Needed 1,000 times a year, this piston drives a small gripper from a 10 mm polished bore, at up to 8 bar on either side. Depths count down from the cylinder's roof, which has a 4.2 mm hole and stops the piston when the jaws are open; a fixed boss at 10.4, with a cup 4.5 across and 2.3 deep for a screw's head, stops it after 2.4 mm of travel, and its 8 x 1 O-ring must stay between 3.3 and 7.9, clear of the air ports. A 3.95 mm rod reaches down to 3.0 in the open position, its 3.2 mm tip carrying a 3 x 0.5 O-ring, and is held by an M2 x 8 screw from below, while a ring magnet of 9 x 6 x 2 must ride along to work switches outside the cylinder.

Roof and boss lie 10.4 apart and the travel is 2.4, so the piston is 8 mm long. I turn it from aluminium 7075 and hard anodise it, because its lands run in the bore.

The land is 9.9 across and 3.3 high, with a 1.3 mm groove for the O-ring. The ring then moves between 4.65 and 7.05 below the roof, clear of both ports. Above the land a 5.85 hub centres the magnet, and its end face meets the roof.

A 4 mm socket, 3 deep, takes the rod and its small O-ring. That leaves 5 mm under the screw's head and 3 mm of thread in the rod. At 8 bar the screw pulls the rod with 53 N, or 26 MPa in an M2 thread.

The part in FreeCAD (millimetres):

```python
"""Piston. z counts up from its lower face, which lies 8 below the cylinder's roof when the jaws are open."""

import FreeCAD as App
import Part
from FreeCAD import Vector

BREAK = 0.15  # chamfer on mouths and small edges
BORE_D = 10  # H8, polished to Ra 0.3 after anodising
ROD_BORE_D = 4
MOVING_GLAND_H = 0.89
GLAND_W = 1.3
PISTON_D = 9.9
PISTON_L = 8
LAND_Z = 1.7
LAND_L = 3.3
HUB_D = 5.85
SOCKET_L = 3
EDGE = 0.3  # lead-in chamfers
SCREW_HOLE_D = 2.2
PISTON_SEAL_Z = LAND_Z + LAND_L / 2
HUB_Z = LAND_Z + LAND_L
PISTON_GLAND_D = BORE_D - 2 * MOVING_GLAND_H

profile = [
    (SCREW_HOLE_D / 2, 0), (HUB_D / 2 - BREAK, 0), (HUB_D / 2, BREAK), (HUB_D / 2, LAND_Z),
    (PISTON_D / 2 - EDGE, LAND_Z), (PISTON_D / 2, LAND_Z + EDGE),
    (PISTON_D / 2, PISTON_SEAL_Z - GLAND_W / 2), (PISTON_GLAND_D / 2, PISTON_SEAL_Z - GLAND_W / 2),
    (PISTON_GLAND_D / 2, PISTON_SEAL_Z + GLAND_W / 2), (PISTON_D / 2, PISTON_SEAL_Z + GLAND_W / 2),
    (PISTON_D / 2, HUB_Z - EDGE), (PISTON_D / 2 - EDGE, HUB_Z),
    (HUB_D / 2, HUB_Z), (HUB_D / 2, PISTON_L - BREAK), (HUB_D / 2 - BREAK, PISTON_L),
    (ROD_BORE_D / 2 + BREAK, PISTON_L), (ROD_BORE_D / 2, PISTON_L - EDGE), (ROD_BORE_D / 2, PISTON_L - SOCKET_L),
    (SCREW_HOLE_D / 2, PISTON_L - SOCKET_L),
]
points = [Vector(r, 0, z) for r, z in profile]
face = Part.Face(Part.makePolygon(points + points[:1]))
piston = face.revolve(Vector(0, 0, 0), Vector(0, 0, 1), 360)

result = piston
Part.show(result)
```
